A silver trim piece that clasps the black knee block of a toy robot's leg. One sits in front and one behind, on both legs, and the same piece should serve all four places: 400,000 a year.

Datum: the middle of the knee block, at the height of two 4 mm pegs that stand out of its sides on the front-to-rear seam. The block is 30 mm wide and 15.5 mm deep from the seam, its sides lean in by 1° from there, and the pegs reach 17.4 mm from the middle. Its square lower end is 9.8 mm below the pegs, with the corner at either side cut off by 3.2 mm at 45°. Under it the leg reaches up to 14.1 mm to either side and 13.6 mm deep from the seam.

White covers leave you this room: 19 mm to either side, 14 mm down and 7 mm up, with the lower corners rounded at 5 mm. The piece carries no working load, but a child will pick at it, so it must sit firmly and show no sharp rim.

The room left by the covers suggests a horseshoe: two arms beside the block and a bar beneath it. The arms lie between 15.1 and 18.7 mm from the middle, so at the seam they clear the block by 0.1 mm and the nearest cover by 0.3 mm. The draft of block and arms opens the 0.1 mm to 0.5 mm at the block's front, which the glue must fill. The piece runs from 13.7 mm below the pegs to 6 mm above.

Each arm has a half-round notch for its half of the peg. The pegs fix the height while glue sets, and front and rear pieces meet round them with 0.2 mm between.

Behind the bar the piece is cut away to a depth of 13.9 mm, just clear of the leg, which leaves a bar 3.1 mm thick. The outer rim is bevelled.

It is symmetrical about its middle, so one ABS moulding serves all four places. All faces draw from front to rear without slides, and it is sprayed silver.

The part in CadQuery (millimetres):

```python
"""Knee bracket. x runs across from the block's middle, y up from the floor (the pegs lie at y = 114) and z outward from the seam. The block is called a drum here."""

import math
import cadquery as cq

RIB_DRAFT = 0.6
GAP = 0.1
ANKLE_H = 62
LEG_DRUMS = {"hip": (34.5, 174), "knee": (37.5, 117), "ankle": (38.5, ANKLE_H)}
BRACKET_X = (15.1, 18.7)
BRACKET_Z = 17
BRACKET_BAR_Z = 13.9
KNEE_BAR_H = 100.3
BRACKET_PEG_D, BRACKET_PEG_H = 4, {"hip": 182, "knee": 114}  # on the ends of the drums; the brackets are notched for them


def both_sides(half):
    """A closed outline from its right half."""
    return [*half, *[(-x, y) for x, y in reversed(half) if x]]


def moved_out(points, grow):
    """The corners of a closed outline whose sides are moved outward by grow."""
    spots = [cq.Vector(x, y, 0) for x, y in points]
    turn = math.copysign(1, sum(a.cross(b).z for a, b in zip(spots, spots[1:] + spots[:1])))
    corners = []
    for k, b in enumerate(spots):
        u, v = (b - spots[k - 1]).normalized(), (spots[(k + 1) % len(spots)] - b).normalized()
        corner = b + cq.Vector(u.y + v.y, -u.x - v.x, 0) * (turn * grow / (1 + u.dot(v)))
        corners.append((corner.x, corner.y))
    return corners


def prism(points, z0, z1, draft, grow=0.0):
    """An outline extruded from z0 to z1. It narrows on the way by the draft, or widens if that is negative."""
    lean = abs(z1 - z0) * math.tan(math.radians(draft))
    return (
        cq.Workplane("XY", origin=(0, 0, z0))
        .polyline(moved_out(points, grow)).close()
        .workplane(offset=z1 - z0)
        .polyline(moved_out(points, grow - lean)).close()
        .loft(ruled=True)
    )


def centred(width, height, at=(0, 0)):
    x, y = at
    return [
        (x - width / 2, y - height / 2),
        (x + width / 2, y - height / 2),
        (x + width / 2, y + height / 2),
        (x - width / 2, y + height / 2),
    ]


def horseshoe(bar, end):
    """The silver U round a drum: its bar at y = bar, its legs reaching to y = end."""
    (inner, outer), way = BRACKET_X, math.copysign(1, bar - end)
    shape = both_sides([(inner - 3, bar - way * 3.6), (inner, bar - way * 6.6), (inner, end), (outer, end), (outer, bar - way * 4.6), (outer - 4.6, bar)])
    return (
        prism(shape, GAP, BRACKET_Z - 0.8, RIB_DRAFT)
        .union(prism(shape, BRACKET_Z - 0.8, BRACKET_Z, 35, -0.2))  # bevelled rim
        .cut(bar_notch(bar))
    )


def bar_notch(bar):
    return prism(centred(2 * BRACKET_X[0] + 0.2, 20, (0, bar)), 0, BRACKET_BAR_Z, RIB_DRAFT)


def peg_notch(drum):
    return (
        cq.Workplane("YZ", origin=(-22, BRACKET_PEG_H[drum], 0))
        .circle((BRACKET_PEG_D + GAP) / 2)
        .extrude(44)
    )


bracket = horseshoe(KNEE_BAR_H, LEG_DRUMS["knee"][1] + 3).cut(peg_notch("knee"))

result = bracket
```
